A transformer's voltage selector works under oil. Its fixed contacts need an insulating carrier.

- Datum: the selector's axis. Angles run from the first support.
- Three steel supports with M8 threads stand at radius 120 mm, at 0°, 120° and 240°.
- Eighteen contact studs with 6.06 mm shanks and 14.3 mm heads sit at radius 85 mm. They form three groups of six, 15° apart, centred on 60°, 180° and 300°. They must stay tight without nuts.
- Moving contacts press on the studs with about 120 N in all.
- Neighbouring studs differ by up to 1 kV, groups by about 5 kV.
- A steel hanger comes within 127 mm of the axis at 18°, and a bare conductor within 163 mm at 246°.
- Mineral oil up to about 100 °C.
- 120 a year.

Glass-epoxy laminate insulates under hot oil and stays stiff enough to hold a press fit. Six millimetres gives each stud a seat as long as its shank is thick. The seats are drilled and reamed to 6 mm, so the 6.06 mm shanks grip by 0.06 mm.

A round board would need a radius of about 132 mm to leave material outside the support holes, and would run into the hanger at 127 mm. So the outline is a hexagon with unequal corners, drawn at 138 mm by the supports and 110 mm between them, and all rounded to 20 mm. At 18° its edge lies 113 mm out, 14 mm short of the hanger.

The three support holes are 9 mm, which lets the board shift a little as it is lined up with the moving contacts. There is a 40 mm hole in the middle. The outline is routed from sheet.

CAD program (build123d, mm):

```python
"""Tap board."""

from math import cos, radians, sin
from build123d import *

def polar(r, angle, centre=(0, 0)):
    return centre[0] + r * cos(radians(angle)), centre[1] + r * sin(radians(angle))


CLEAR = {4: 4.5, 5: 5.5, 6: 6.6, 8: 9, 10: 11, 12: 13.5, 16: 17.5, 20: 21}  # clearance holes
LENGTH = 3000
TAP_STEP = 15
TAP_STUD_R = 85
TAP_PILLAR_R = 120
TAP_BOARD_R = 110
LAMINATE = 6


def outline(corners, plane=Plane.XY):
    """A closed outline through corners (u, v), (u, v, radius) or (u, v, -chamfer)."""
    with BuildSketch(plane) as sketch:
        Polygon(*[c[:2] for c in corners], align=None)
        for u, v, size in (c for c in corners if len(c) > 2):
            (fillet if size > 0 else chamfer)(sketch.vertices().sort_by_distance((u, v, 0))[0], abs(size))
    return sketch.sketch


def pattern(sketch, spots, plane):
    return Sketch([plane.location * Pos(*spot) * sketch.face() for spot in spots])


def circles(d, spots=((0, 0),), plane=Plane.XY):
    with BuildSketch() as sketch:
        Circle(d / 2)
    return pattern(sketch.sketch, spots, plane)


def pierce(*sketches, depth=2 * LENGTH):
    """Cuts the sketches through the piece that is being built, or to a depth each side of their planes."""
    for sketch in sketches:
        extrude(Pos(sketch.faces()[0].normal_at() * -depth) * sketch, 2 * depth, mode=Mode.SUBTRACT)


def blank(shape, thick, *holes):
    """A flat piece on z = 0, with its holes."""
    with BuildPart() as plate:
        extrude(shape, thick)
        pierce(*holes)
    return plate.part


def tap_studs():
    return [polar(TAP_STUD_R, 60 + 120 * phase + (k - 2.5) * TAP_STEP) for phase in range(3) for k in range(6)]


corners = [(*polar(TAP_BOARD_R if k % 2 else TAP_PILLAR_R + 18, 60 * k), 20) for k in range(6)]

result = blank(outline(corners), LAMINATE, circles(6, tap_studs()), circles(CLEAR[8], [polar(TAP_PILLAR_R, 120 * k) for k in range(3)]), circles(40))
```
